Two of these tie the side rails of a spraying quadcopter together, one near each end, and carry the rotors' lift across the frame.

Datum: the member's middle, x across the aircraft.

- The rails' inner faces are at x = ±145 mm; the rails are 60 mm high.
- Each rail has two 6.6 mm bolt holes, 21 mm above and below its middle, with 8 mm dowel bores in its inner wall. M6 bolts reach 15 mm past that wall.
- At full thrust each end passes on 180 N m, bending the member upward.
- At the front, a deck is screwed on top at x = ±55 and ±110 (M4), and a tray underneath at x = ±85 (M4).
- At the rear, another deck is screwed to the front face at x = 0 and ±90, at mid-height (4.2 mm tapping screws).
- The tray's notch leaves room 20.6 mm wide and 60.5 deep.
- One part for both places, 800 a year, in chemical mist.

The section is the same all along, so I extrude it in 6061-T6 and saw it to 290 mm. It is a 20 x 60 mm box with 1.8 mm walls, as high as the rails. Its section modulus is about 7,600 mm³, so 180 N m gives 24 MPa.

The end joints decide more. Two screw ports run the whole length, 21 mm above and below the middle, with a 5 mm bore that an M6 tap can follow directly. Each end is opened to 8 mm for the first 5 mm to take half a dowel, which leaves the bolt 10 mm of thread. The bending puts 180 / 0.042 = 4.3 kN on one bolt.

The ports join the top and bottom walls, so the M4 deck and tray screws get 6.5 mm of metal instead of 1.8. The front face has three pilot holes for tapping screws. Every member gets all the holes, so front and rear are the same part.

The part in FreeCAD (millimetres):

```python
"""Cross member. Both cross members have the holes for either deck and for the nose tray."""

import math

import FreeCAD as App
import Part
from FreeCAD import Vector

X, Y, Z = Vector(1, 0, 0), Vector(0, 1, 0), Vector(0, 0, 1)
SIDES = (1, -1)
PILOT = {4.2: 3.3, 4.8: 3.8}  # for tapping screws
RAIL_W, RAIL_H = 20, 60
RAIL_WALL = 1.8
RAIL_X = 155
RAIL_IN = RAIL_X - RAIL_W / 2
RAIL_TOP = RAIL_H / 2
BOLT_W = 21  # the two rows of bolts
PORT_D, PORT_BOSS, PORT_THREAD_L = 5, 5.5, 18  # screw ports of the cross member
DOWEL_D = 8
DOWEL_L = 10
DECK_SCREWS = (-110, -55, 55, 110)
TRAY_SCREWS = (-85, 85)  # into the cross member's underside
REAR_DECK_SCREWS = (-90, 0, 90)


def outline(points):
    """A closed face through square (y, z) corners at the member's end; the third number rounds that corner."""
    corners = [Vector(-RAIL_IN, y, z) for y, z, _ in points]
    arcs = []
    for i, corner in enumerate(corners):
        radius = points[i][2]
        a = (corners[i - 1] - corner).normalize() * radius
        b = (corners[(i + 1) % len(corners)] - corner).normalize() * radius
        arcs.append((corner + a, corner + (a + b) * (1 - math.sqrt(0.5)), corner + b))
    edges = []
    for i, arc in enumerate(arcs):
        edges.append(Part.LineSegment(arcs[i - 1][2], arc[0]).toShape())
        edges.append(Part.Arc(*arc).toShape())
    return Part.Face(Part.Wire(edges))


def rectangle(width, height, radius):
    u, v = width / 2, height / 2
    return outline([(-u, -v, radius), (u, -v, radius), (u, v, radius), (-u, v, radius)])


def holes(points, along, d, depth):
    return [Part.makeCylinder(d / 2, depth, Vector(*p), along) for p in points]


def cross_section():
    """Outline and room: a box with a screw port under its top and over its bottom."""
    v, top, r = RAIL_W / 2 - RAIL_WALL, RAIL_TOP - RAIL_WALL, PORT_BOSS
    upper = [(v, top, 0.8), (r, top, 0.8), (r, BOLT_W - r, r - 0.1), (-r, BOLT_W - r, r - 0.1), (-r, top, 0.8), (-v, top, 0.8)]
    room = outline([*upper, *[(-a, -b, c) for a, b, c in upper]])
    return rectangle(RAIL_W, RAIL_H, 1), room


skin, room = cross_section()
member = skin.extrude(X * (2 * RAIL_IN)).cut(room.extrude(X * (2 * RAIL_IN)))
member = member.cut(holes([(-RAIL_IN, 0, s * BOLT_W) for s in SIDES], X, PORT_D, 2 * RAIL_IN))
for s in SIDES:
    ends = [(s * RAIL_IN, 0, w) for w in (BOLT_W, -BOLT_W)]
    member = member.cut(holes(ends, X * -s, 6, PORT_THREAD_L))
    member = member.cut(holes(ends, X * -s, DOWEL_D, DOWEL_L / 2))
member = member.cut(holes([(x, 0, RAIL_TOP) for x in DECK_SCREWS], Z * -1, 4, RAIL_TOP - BOLT_W))
member = member.cut(holes([(x, 0, -RAIL_TOP) for x in TRAY_SCREWS], Z, 4, RAIL_TOP - BOLT_W))
member = member.cut(holes([(x, -RAIL_W / 2, 0) for x in REAR_DECK_SCREWS], Y, PILOT[4.2], RAIL_WALL + 2))

result = member.removeSplitter()
Part.show(result)
```
